- Pivot for the rocking latch of an instrument lid.
- Datum: the middle of the pin's length.
- The latch has two cheeks of 1.5 mm sheet, outer faces at ±22 mm, with 4.1 mm holes.
- Outside them stand two fixed brackets of 1.5 mm sheet, from ±22.3 to ±23.8 mm, also with 4.1 mm holes.
- The latch swings 2.7 degrees at each opening, some 7,500 times in its life. The lid pulls it up with 50 N, half at each cheek.
- The pin goes in from one side after the latch is in place. It must stay put, yet come out for service with hand tools.
- Indoor air, with occasional drips of 70% ethanol.
- 1,000 a year.

The load is small and the swing short, so a plain pin without bushes is enough. I take stainless 303, which turns cleanly and does not rust when ethanol drips on it.

The diameter is 4 mm, for 0.1 mm of play in the 4.1 mm holes. From the middle of a cheek to the middle of its bracket is 1.8 mm, so the bending stress is 25 N x 1.8 mm / 6.3 mm³ = 7 MPa.

Both ends have a groove 0.65 mm wide and 3.2 mm in diameter for an E-clip. Each groove starts at ±24 mm, 0.2 mm outside the bracket, so the clips hold the pin without pinching the sheet. Either clip pulls off with pliers. The pin ends at ±26.5 mm, which leaves 1.85 mm of metal beyond each groove. A 0.3 mm chamfer leads it through the four holes.

A pin of 3.9 mm would have twice the play, but would be 0.1 mm too thin for its clips: E-clips of size 3.2 are made for shafts of 4 to 5 mm. Nor is 3.9 mm a stock size of bar. At 4 mm the bar is bought at size; only the ends are machined.

The model, in FreeCAD:

```python
"""Latch pin."""

import FreeCAD as App
import Part
from FreeCAD import Vector

PIN_D, PIN_END, CLIP_X, CLIP_W, CLIP_D = 4, 26.5, 24, 0.65, 3.2  # grooves for E-clips DIN 6799 3.2, for shafts of 4 to 5


def rod(d, start, end):
    return Part.makeCylinder(d / 2, end - start, Vector(0, 0, start))


def ring(bore, d, length):
    return rod(d, 0, length).cut(rod(bore, 0, length))


pin = rod(PIN_D, -PIN_END, PIN_END)
pin = pin.makeChamfer(0.3, [e for e in pin.Edges if isinstance(e.Curve, Part.Circle)])
for z in (CLIP_X, -CLIP_X - CLIP_W):
    pin = pin.cut(ring(CLIP_D, PIN_D + 1, CLIP_W).translated(Vector(0, 0, z)))

result = pin
Part.show(result)
```
